Turned by hand with up to 1 N m, this part grips a gas cartridge's valve cup and pulls a burner down onto it with up to 530 N. Heights count from the lower edge of the cup's 24.7 mm mouth, below which a 26.6 mm groove opens; the cup's rim is 32.6 mm across outside. When locked, the burner's M20 x 1.5 male thread runs from 15.8 to 21 mm with a stop shoulder at 23.5 mm, and a 17.2 mm core on the axis reaches from 1.8 mm below the datum up to a shoulder at 7.5 mm, with a 14 mm stem above; unscrewed by 4 mm, the part must stop on that shoulder and let go of the cup. Pushing on may take 60 N, the part may be 50 mm across, it may reach 96 °C, and 50,000 a year are wanted.

Gripping under a lip after a light push calls for springy claws, and acetal gives spring, low friction and a moulded thread in one shot. Six claws carry lugs 26 mm across, so each bends 0.65 mm to enter. With 2.75 mm roots and 15.9 mm of length, the strain is about 1.1%.

Their inner heels stand on 17.3 mm. Once the core is behind them they have 0.05 mm of play, and the lugs can't slip out. At 530 N each claw carries 88 N, or about 7 MPa of direct tension at its root.

Three ledges between the claw pairs clear the 14 mm stem by 0.2 mm and land on the core's shoulder.

Windows above the claws let the mould form the lugs without slides. The claws' inner faces lie just within the thread's crests, so the core draws out. The 41 mm rim has 16 grooves and two arrows; 1 N m there takes 49 N.

CAD program (build123d, mm):

```python
"""Coupling wheel. Heights count from the claws' tips, 4.5 below the lower edge of the cup's mouth when locked."""

from math import radians, tan
from build123d import *

WHEEL_R, RIM_WALL, RIM_Z, RIM_TOP, RIM_EDGE = 20.5, 2.1, 7.6, 22.4, 0.7
DECK_Z, DECK_WALL = 24.7, 2.1
HUB_R, HUB_TOP, HUB_Z = 12.1, 27.5, 19.5
WHEEL_DRAFT = 0.6
GROOVES, GROOVE_W, GROOVE_DEEP = 18, 1.8, 0.6
ARROW_Z, ARROW_TAIL, ARROW_HEAD, ARROW_LINE, ARROW_RELIEF = (15.6, 10.7), 7.8, (4, 2.4), 0.5, 0.2
PAIRS, WINDOW_R, WINDOW_HALF, WINDOW_FLARE = 3, 16.5, 7, 11
CLAW_GAP, CLAW_ANGLE, CLAW_TIP_R, CLAW_TAPER = 3.8, 35, 10.9, 25
CLAW_R, LUG_R, LUG_Z = 12.3, 13, (3.3, 3.7, 4.6)  # for the valve cup's 24.7 mouth and its groove
HEEL_R, HEEL_Z, TIP_LAND = 8.65, (2.8, 6, 7.2), 1.5  # the 17.2 core stands behind the heels when locked
LEDGE_R, LEDGE_W, LEDGE_Z, BUTTRESS_R = 7.2, 4.8, 16, 13.4  # these land on the core and keep the wheel on
LOCK_D = 20
LOCK_CREST_D = 18.75
ROOT_R = LOCK_CREST_D / 2 - 0.025  # the claws' inner faces lie within those crests, so that their steel draws out through the hub
PAIR_START = 90
UP = (Align.CENTER, Align.CENTER, Align.MIN)


def slope(angle):
    return tan(radians(angle))


def half_section(*points, rounds=()):
    """A face to revolve about Z, from (radius, height) points; rounds are (point, radius)."""
    with BuildSketch() as face:
        Polygon(*points, align=None)
        for point, radius in rounds:
            fillet(face.vertices().sort_by_distance((*point, 0))[0], radius)
    return Plane.XZ * face.sketch


def make_claw_sectors():
    """What the slits leave of the claw ring for one pair; the claws narrow toward their tips."""
    with BuildPart() as sectors:
        Cylinder(WINDOW_R - 1, HUB_Z, align=UP)
        split(bisect_by=Plane((0, CLAW_GAP / 2, HUB_Z), z_dir=(0, 1, slope(WHEEL_DRAFT))))
        for z, back, angle in ((HUB_Z, 0, WHEEL_DRAFT), (LUG_Z[0] - 0.2, 0.15, CLAW_TAPER)):
            split(bisect_by=Plane(Vector(0, -back, z).rotate(Axis.Z, CLAW_ANGLE), z_dir=Vector(0, -1, slope(angle)).rotate(Axis.Z, CLAW_ANGLE)))
        mirror(about=Plane.XZ)
    return sectors.part


def make_claw_pair():
    """Lead-in, lug and back ramp outside; heel inside."""
    with BuildPart() as pair:
        revolve(half_section(
            (CLAW_TIP_R - TIP_LAND, 0), (CLAW_TIP_R, 0), (LUG_R, LUG_Z[0]), (LUG_R, LUG_Z[1]), (CLAW_R, LUG_Z[2]), (HUB_R, HUB_Z),
            (ROOT_R, HUB_Z), (ROOT_R - 0.12, HEEL_Z[2]), (HEEL_R + 0.02, HEEL_Z[1]), (HEEL_R, LUG_Z[1]), (HEEL_R + 0.02, HEEL_Z[0])))
        add(make_claw_sectors(), mode=Mode.INTERSECT)
    return pair.part


def make_ledge():
    """A stop under the hub, with a buttress that runs up into the deck."""
    deck = DECK_Z - DECK_WALL + 0.5
    with BuildPart() as ledge:
        revolve(half_section((LEDGE_R, LEDGE_Z), (BUTTRESS_R - 0.1, LEDGE_Z), (BUTTRESS_R, deck), (HUB_R - 0.5, deck), (HUB_R - 0.5, HUB_Z), (LEDGE_R, HUB_Z)))
        split(bisect_by=Plane.YZ)
        for way in (1, -1):
            split(bisect_by=Plane((0, way * LEDGE_W / 2, HUB_Z), z_dir=(0, -way, slope(WHEEL_DRAFT))))
    return ledge.part


def make_window():
    """The opening above a pair of claws, through which the mould forms their lugs."""
    with BuildPart() as window:
        with Locations((0, 0, HUB_Z)):
            Cone(WINDOW_R - 0.15, WINDOW_R, HUB_TOP - HUB_Z, align=UP)
        for way in (1, -1):
            split(bisect_by=Plane((0, way * WINDOW_HALF, DECK_Z), z_dir=(slope(WINDOW_FLARE), -way, slope(1))))
        split(bisect_by=Plane.YZ.offset(LEDGE_R - 1))
    return window.part


def make_arrows():
    """Two raised arrows on the rim: to the right locks, to the left frees."""
    with BuildPart() as arrows:
        with BuildSketch(Plane.YZ):
            for way, z in zip((1, -1), ARROW_Z):
                long, high = ARROW_HEAD
                outline = [(-ARROW_TAIL, 0), (long, 0), (0, high), (0, ARROW_LINE), (-ARROW_TAIL, ARROW_LINE)]
                Polygon(*[(way * u, z + v) for u, v in outline][::way], align=None)
        extrude(amount=WHEEL_R + 1, dir=(1, 0, 0))
        revolve(half_section((WHEEL_R - 1, RIM_Z), (WHEEL_R + ARROW_RELIEF, RIM_Z), (WHEEL_R, RIM_TOP), (WHEEL_R - 1, RIM_TOP)), mode=Mode.INTERSECT)
    return arrows.part


lean = (RIM_TOP - RIM_Z) * slope(WHEEL_DRAFT)
inside, crest = WHEEL_R - RIM_WALL, (HUB_R - (HUB_TOP - HUB_Z) * slope(WHEEL_DRAFT), HUB_TOP)
above, below, corner = (HUB_R - 0.3, DECK_Z), (HUB_R + 0.15, DECK_Z - DECK_WALL), (inside - lean, RIM_TOP + 1 - DECK_WALL)
with BuildPart() as wheel:
    # Rim and deck
    revolve(half_section(
        (inside, RIM_Z), (WHEEL_R - RIM_EDGE, RIM_Z), (WHEEL_R, RIM_Z + RIM_EDGE), (WHEEL_R - lean, RIM_TOP), (WHEEL_R - lean - 1, RIM_TOP + 1),
        above, (above[0], DECK_Z + 2), (HUB_R - 1, DECK_Z + 2), (HUB_R - 1, HUB_Z), (HUB_R + 0.1, HUB_Z), below, corner,
        rounds=[(above, 1.8), (below, 0.6), (corner, 0.6)]))
    with BuildSketch(Plane.XY.offset(RIM_Z)):
        step = 360 / GROOVES  # two are left out for the arrows
        with PolarLocations(WHEEL_R, GROOVES - 2, start_angle=1.5 * step, angular_range=360 - 2 * step):
            Trapezoid(GROOVE_W + 0.2, 2 * GROOVE_DEEP, 70, rotation=90)
    extrude(amount=DECK_Z - RIM_Z, taper=-WHEEL_DRAFT, mode=Mode.SUBTRACT)
    add(make_arrows())
    with PolarLocations(0, PAIRS, PAIR_START):
        add(make_window(), mode=Mode.SUBTRACT)
    # Threaded hub, claws, and the ledges between them
    revolve(half_section((LOCK_D / 2, HUB_Z), (HUB_R, HUB_Z), crest, (LOCK_D / 2, HUB_TOP), rounds=[(crest, 0.4)]))
    with PolarLocations(0, PAIRS, PAIR_START):
        add(make_claw_pair())
    with PolarLocations(0, PAIRS, PAIR_START + 180 / PAIRS):
        add(make_ledge())

result = wheel.part
```
